Please design the sleeve that centres and drives a plain 4 to 5 mm shank in an ER25 chuck. We need 10,000 a year, at under 16 dollars each.

All positions are measured back from the front face:
- **Nut seat:** 30 degrees a side, from 21 mm across at the face, on a nose 5 mm long and 26 mm across at most.
- **Nut lip:** groove from 5 to 8.1 mm, root 22 mm. The lip also pulls the sleeve out.
- **Socket:** 8 degrees a side, 25 mm across at 11.7 mm. ISO 15488 sets the length at 34 mm.
- **Shank:** enters at the face, 28 mm long. Grip at least 20 mm of it, parallel at any size.

The nut pushes with up to 13 kN, which the tapers turn into about 60 kN of squeeze. Run-out may reach 0.015 mm. Expect coolant, chips and 500 clampings.

The sleeve must shrink by 1 mm and stay parallel, so I slot it from each end in turn, six slots an end. Each open end closes by π / 6 = 0.52 mm, so 0.7 mm slits stay open.

The slots start 1 mm wide. Carried to the bore at that width, they would halve the 0.61 mm lands.

The slits end in webs 3.5 mm long at the nose and 5 mm at the tail. A 50 mm saw plunged past the axis meets the hole at about 46 degrees, which avoids a feather edge.

The 5 mm bore grips over 23.1 mm. Behind it, an 8 mm relief shortens the small hole.

Spring steel, hardened throughout, lets the webs flex and the seats wear well. The blank is turned from bar and sawn soft, which is cheaper than wire cutting. Spare end collars hold it stiff until the seats are ground. Life on a 4 mm shank at full thrust needs a trial.

The model, in CadQuery:

```python
"""Collet."""

from math import radians, sqrt, tan
import cadquery as cq

LENGTH = 34
GAUGE_D = 25
GAUGE_BEHIND_NOSE = 6.7
TAPER_ANGLE = 8
LAND_LENGTH = 0.5
TAIL_ROUND = 0.6
NOSE_LENGTH = 5
NOSE_ANGLE = 30
FACE_D = 21
GROOVE_WIDTH = 3.1
GROOVE_D = 22
CREST_CHAMFER = 0.5
CREST_ROUND = 0.6
BORE_D = 5
RELIEF_D = 8
RELIEF_DEPTH = 10  # most of the taper has bore under it, which evens the grip
DRILL_POINT = 140
MOUTH_CHAMFER = 0.3
SLOTS_PER_END = 6
SLOT_WIDTH = 1
SLOT_FLOOR_R = 4.5
SLIT_WIDTH = 0.7
SAW_D = 50
NOSE_WEB_LENGTH = 3.5
TAIL_WEB_LENGTH = 5
NOSE_SLIT_OFFSET = 21.5  # axis to saw centre: the saw dips past the axis, so that the webs end at about 45 degrees
TAIL_SLIT_OFFSET = 20
TAPER_SLOPE = tan(radians(TAPER_ANGLE))
NOSE_SLOPE = tan(radians(NOSE_ANGLE))
NOSE_Z = LENGTH - NOSE_LENGTH
GROOVE_Z = NOSE_Z - GROOVE_WIDTH
LAND_Z = GROOVE_Z - LAND_LENGTH
TAIL_R = GAUGE_D / 2 - (NOSE_Z - GAUGE_BEHIND_NOSE) * TAPER_SLOPE
LAND_R = TAIL_R + LAND_Z * TAPER_SLOPE
CREST_R = FACE_D / 2 + (NOSE_LENGTH - CREST_CHAMFER) * NOSE_SLOPE
GRIP_Z = RELIEF_DEPTH + (RELIEF_D - BORE_D) / 2 / tan(radians(DRILL_POINT / 2))
SLOT_PITCH = 360 / SLOTS_PER_END
SLOT_OFFSET = SLOT_FLOOR_R + SAW_D / 2


def saw_reach(offset, r):
    """How far ahead of its centre the saw cuts, at r from the collet's axis."""
    return sqrt((SAW_D / 2) ** 2 - (offset - r) ** 2)


NOSE_SLOT = (SLOT_OFFSET, TAIL_ROUND + saw_reach(SLOT_OFFSET, TAIL_R + TAIL_ROUND * TAPER_SLOPE))
NOSE_SLIT = (NOSE_SLIT_OFFSET, TAIL_WEB_LENGTH + saw_reach(NOSE_SLIT_OFFSET, RELIEF_D / 2))
TAIL_SLOT = (SLOT_OFFSET, 0)  # these cut the tail rim too, or the collet could not close
TAIL_SLIT = (TAIL_SLIT_OFFSET, LENGTH - NOSE_WEB_LENGTH - saw_reach(TAIL_SLIT_OFFSET, BORE_D / 2))


def half_section():
    """The wall before slotting: x is the radius, y runs from tail to nose."""
    tail, crest = (TAIL_R, 0), (CREST_R, NOSE_Z + CREST_CHAMFER)
    points = [
        (RELIEF_D / 2 + MOUTH_CHAMFER, 0), tail, (LAND_R, LAND_Z), (LAND_R, GROOVE_Z),  # taper and land
        (GROOVE_D / 2, GROOVE_Z), (GROOVE_D / 2, NOSE_Z),  # groove
        (CREST_R - CREST_CHAMFER * NOSE_SLOPE, NOSE_Z), crest, (FACE_D / 2, LENGTH),  # nose
        (BORE_D / 2 + MOUTH_CHAMFER, LENGTH), (BORE_D / 2, LENGTH - MOUTH_CHAMFER),
        (BORE_D / 2, GRIP_Z), (RELIEF_D / 2, RELIEF_DEPTH),  # bore and relief
        (RELIEF_D / 2, MOUTH_CHAMFER),
    ]
    return (
        cq.Sketch()
        .polygon(points + points[:1])
        .vertices(cq.selectors.NearestToPointSelector((*tail, 0)))
        .fillet(TAIL_ROUND)
        .reset()
        .vertices(cq.selectors.NearestToPointSelector((*crest, 0)))
        .fillet(CREST_ROUND)
        .reset()
    )


def saw_cut(slot, slit):
    offset, end = slot
    wide = (
        cq.Workplane("XZ")
        .center(offset, (LENGTH + end) / 2)
        .slot2D(LENGTH - end + SAW_D, SAW_D, 90)
        .extrude(SLOT_WIDTH / 2, both=True)
    )
    narrow = cq.Workplane("XZ").center(*slit).circle(SAW_D / 2).extrude(SLIT_WIDTH / 2, both=True)
    return wide.union(narrow)


wall = half_section()
nose_cut, tail_cut = saw_cut(NOSE_SLOT, NOSE_SLIT), saw_cut(TAIL_SLOT, TAIL_SLIT)
collet = cq.Workplane("XZ").placeSketch(wall).revolve(360, (0, 0, 0), (0, 1, 0))
for i in range(SLOTS_PER_END):
    collet = collet.cut(nose_cut.rotate((0, 0, 0), (0, 0, 1), i * SLOT_PITCH))
    collet = collet.cut(tail_cut.rotate((0, 0, 0), (0, 0, 1), (i + 0.5) * SLOT_PITCH))

result = collet
```
